To lock one axis of a microscope platform, a shoe on the moving carriage grips a strip on the slide's base, and the strip's scale must read to 2 mm. Seen from outside, with sizes from the slide's middle toward the knob on the right and up from its underside, M3 screws at 18 and 25.5 mm, 4.5 mm up, fix it to a lug 9 mm high, between 14.5 mm and a boss at 35 mm. It runs through a block's channel, 12 mm wide and centred 12.5 mm up, where a 6 mm shoe presses it on an 8 mm long pad, 16 mm up and, at mid-travel, 18.5 mm left, moving 14 mm left and 12.7 mm right; the block's right end, then at 0.5 mm, is the pointer, the grip slips at 400 N, saline may splash, and 100 a year will do.

The strip must hold along the travel yet yield sideways, so that locking hardly shifts the slide. Spring steel 0.76 mm thick does both. It is laser cut, engraved and blackened; saline has to be wiped off.

- **Thickness:** up to 43 mm stands free between pad and lug. Held at both ends, it buckles at about 1.75 kN (4π² x 205,000 x 0.40 / 43²), well over 400 N. The same sum gives about 250 N at 0.4 mm. Sideways, 0.1 mm of misfit costs 23 N at most, with 16.3 mm free (12 x 205,000 x 0.40 x 0.1 / 16.3³).
- **Shape:** the band is 11 mm wide and reaches 38 mm left of the middle, past the shoe's last position. A tab drops from it to the two screws, starting at 14.5 mm, where the block can't reach it.
- **Scale:** ticks every 1 mm, 0.3 mm deep, run 13 mm each way from the block's end at mid-travel. Every fifth is longer and the middle one longest.

CAD program (build123d, mm):

```python
"""X lock strip."""

from build123d import *

M3 = 3
M4 = 4
M6 = 6
CLEAR = {M3: 3.4, M4: 4.3, M6: 6.6}
SLIDE_H = 25
TRAVEL = 25.4
GAP = 0.5
TRACK_Z = SLIDE_H / 2
LUG_U = 14.5
LUG_HOLES = (18, 25.5)
LUG_Z = 4.5
BLOCK_U = -18.5
BLOCK_L = 38
STRIP_T, STRIP_W, STRIP_U = 0.76, 11, (-38, 29)
TICK_W, TICK_DEEP, TICK_L = 0.15, 0.3, (1.5, 2.5, 3.5)  # 1 mm, 5 mm and mid-travel, on the strip; read at the block's edge
STROKE = TRAVEL / 2
INDEX_U = BLOCK_U + BLOCK_L / 2
TICKS = [(INDEX_U + i, TICK_L[(i % 5 == 0) + (i == 0)]) for i in range(-round(STROKE), round(STROKE) + 1)]


def strip_outline(hand):
    """A lock strip as seen from outside."""
    low, high = TRACK_Z - STRIP_W / 2, TRACK_Z + STRIP_W / 2
    with BuildSketch() as outline:
        corners = (STRIP_U[0], low), (LUG_U, low), (LUG_U, GAP), (STRIP_U[1], GAP), (STRIP_U[1], high), (STRIP_U[0], high)
        Polygon(*[(-hand * u, z) for u, z in corners[::-hand]], align=None)
        fillet(outline.vertices(), 1)
        with Locations(*[(-hand * u, LUG_Z) for u in LUG_HOLES]):
            Circle(CLEAR[M3] / 2, mode=Mode.SUBTRACT)
    return outline.sketch


hand = -1

with BuildPart() as strip:
    extrude(strip_outline(hand), amount=STRIP_T)
    with BuildSketch(Plane.XY.offset(STRIP_T)):
        for u, length in TICKS:
            with Locations((-hand * u, TRACK_Z + (STRIP_W - length) / 2)):
                Rectangle(TICK_W, length)
    extrude(amount=-TICK_DEEP, mode=Mode.SUBTRACT)

result = strip.part
```
